Hold a 6 kg battery down when the robot is thrown about: 40 g upward, or 2.4 kN. Two straps a year, each opened with a hex key in the pits.

Datum: middle of the battery's footprint, on the tray's floor; x runs along the battery.
- Battery: 181 mm long, its top 170 mm up, with square top edges.
- M6 threads at x = −111 and +111 mm, under the tray's floor.
- Two rubber pads, 20 × 30 × 5 mm, lie on the battery at x = −76 and +76 mm. They should be squeezed to 4 mm.
- A holding plate covers the battery's top from x = −50 to +50 mm, up to 173.3 mm.
- Live terminals begin 20 mm to one side of the centre line.

One length of flat bar, bent to a hat, does the job without a weld. The bar is 5052-H32, 31.75 × 4.76 mm, a stock size. Half its width is 15.9 mm, which keeps it 4 mm away from the terminals.

The underside of the top run is 174 mm up. That squeezes the pads by the 1 mm asked for and clears the holding plate by 0.7 mm. The legs stand 1.5 mm off the battery's ends.

The bend's inside radius is 8.7 mm. The battery's square edge passes inside it with only 0.1 mm to spare, so a wider bend would touch.

Each leg takes 1.2 kN, 18 mm outside the middle of its pad. If the corners are counted as hinges, that is 181 MPa in the top run, just below the alloy's yield of about 190. The feet run out to 121 mm, so each M6 head has flat metal under it.

The part in CadQuery (millimetres):

```python
"""Battery strap."""

import cadquery as cq

CLEAR = {3: 3.4, 4: 4.5, 5: 5.5, 6: 6.6, 8: 9, 10: 11, 12: 13.5}  # ISO 273 medium
BATTERY = (181, 76, 167)
STRAP_T, STRAP_BEND, STRAP_W, STRAP_FOOT, STRAP_SCREW_X, STRAP_PLAY = 4.76, 8.7, 31.75, 121, 111, 1.5
PAD_T = 3
PAD_SQUEEZED = 4
STRAP_H = PAD_T + BATTERY[2] + PAD_SQUEEZED

inner = BATTERY[0] / 2 + STRAP_PLAY
outer = inner + STRAP_T
profile = [
    (-STRAP_FOOT, 0), (-inner, 0), (-inner, STRAP_H), (inner, STRAP_H), (inner, 0), (STRAP_FOOT, 0),
    (STRAP_FOOT, STRAP_T), (outer, STRAP_T), (outer, STRAP_H + STRAP_T),
    (-outer, STRAP_H + STRAP_T), (-outer, STRAP_T), (-STRAP_FOOT, STRAP_T),
]
strap = cq.Workplane("XZ").polyline(profile).close().extrude(STRAP_W / 2, both=True)

# inside of the bends
strap = (
    strap.edges("|Y")
    .filter(lambda e: abs(e.Center().x) < STRAP_FOOT - 1 and STRAP_T / 2 < e.Center().z < STRAP_H + STRAP_T / 2)
    .fillet(STRAP_BEND)
)
# outside of the bends
strap = (
    strap.edges("|Y")
    .filter(lambda e: abs(e.Center().x) < STRAP_FOOT - 1
            and (e.Center().z < STRAP_T / 2 or e.Center().z > STRAP_H + STRAP_T / 2))
    .fillet(STRAP_BEND + STRAP_T)
)

# screw holes in the feet
holes = (
    cq.Workplane("XY")
    .pushPoints([(-STRAP_SCREW_X, 0), (STRAP_SCREW_X, 0)])
    .circle(CLEAR[6] / 2)
    .extrude(2 * STRAP_T, both=True)
)

result = strap.cut(holes)
```
